The turner closes a lathe steady rest by hand with this grip, at 2 to 3 N m and often with oily fingers. It is formed round a knurled brass core, 11 mm across and 18.5 mm long with a 10 mm waist from 8 to 10 mm up, and its lower face presses with up to 1.9 kN on an iron seat crossed by a 9 mm slot. The frame beside it comes within 13 mm of the knob's axis at the seat and falls back to 17.5 mm at 11.5 mm above it. Yearly need: 2,000.

Phenolic resists oil, stays hard under steady pressure and can be pressed straight over the brass core, so there is nothing to glue or pin.

A grip wide enough for 3 N m would strike the frame at seat level. The knob therefore has a 19 mm hub, 11.5 mm high, and only above it a 30 mm rim. Seven lobes with flutes 2 mm deep give oily fingers a hold, and their edges are rounded.

The hub bears beside the slot on about 90 mm², so 1.9 kN makes some 21 MPa, which the resin stands in compression.

The mould parts under the rim. Hub and rim taper away from there by 1 degree, and nothing undercuts. A domed top, 3 mm high, covers the core with 4.5 mm of resin.

CAD program (FreeCAD, mm):

```python
"""Latch knob."""

from math import radians, tan
import FreeCAD as App
import Part
from FreeCAD import Vector

KNOB_D = 30
HUB_D = 19
HUB_H = 11.5
RIM_H = 8.5
DOME_H = 3
LOBES, FLUTE_D, FLUTE_DEPTH, LOBE_R, KNOB_EDGE_R, KNOB_DRAFT = 7, 12, 2, 3, 0.5, 1
CORE_D = 11
CORE_L = 18.5
WAIST_D = 10
WAIST_W = 2
WAIST_AT = 8


def knob_core():
    """The knurled and waisted stub that a knob is moulded over."""
    core = Part.makeCylinder(CORE_D / 2, CORE_L)
    waist = Part.makeCylinder(CORE_D, WAIST_W, Vector(0, 0, WAIST_AT))
    waist = waist.cut(Part.makeCylinder(WAIST_D / 2, WAIST_W, Vector(0, 0, WAIST_AT)))
    return core.cut(waist)


def knob_body():
    """The hub's face at z = 0; the mould parts under the rim."""
    head, lean = RIM_H + DOME_H, tan(radians(KNOB_DRAFT))
    dome_r = ((KNOB_D / 2) ** 2 + DOME_H ** 2) / (2 * DOME_H)

    knob = Part.makeCone(KNOB_D / 2, KNOB_D / 2 - head * lean, head, Vector(0, 0, HUB_H))
    flute = Part.makeCone(FLUTE_D / 2, FLUTE_D / 2 + head * lean, head,
                          Vector((KNOB_D + FLUTE_D) / 2 - FLUTE_DEPTH, 0, HUB_H))
    knob = knob.cut([flute.rotated(Vector(0, 0, 0), Vector(0, 0, 1), i * 360 / LOBES)
                     for i in range(LOBES)])
    knob = knob.makeFillet(LOBE_R, [e for e in knob.Edges
                                    if HUB_H + 1 < e.CenterOfMass.z < HUB_H + head - 1])

    # The sphere lies on its side, to keep its seam and poles off the dome
    dome = Part.makeSphere(dome_r)
    dome.rotate(Vector(0, 0, 0), Vector(1, 0, 0), 90)
    dome.translate(Vector(0, 0, HUB_H + head - dome_r - 0.01))
    knob = knob.common(dome)
    knob = knob.makeFillet(KNOB_EDGE_R, [e for f in knob.Faces
                                         if isinstance(f.Surface, Part.Sphere)
                                         for e in f.Edges])

    hub = Part.makeCone(HUB_D / 2 - HUB_H * lean, HUB_D / 2, HUB_H)
    hub = hub.makeFillet(KNOB_EDGE_R, [e for e in hub.Edges if e.CenterOfMass.z < 0.01])
    return knob.fuse(hub).removeSplitter()


result = knob_body().cut(knob_core())
Part.show(result)
```
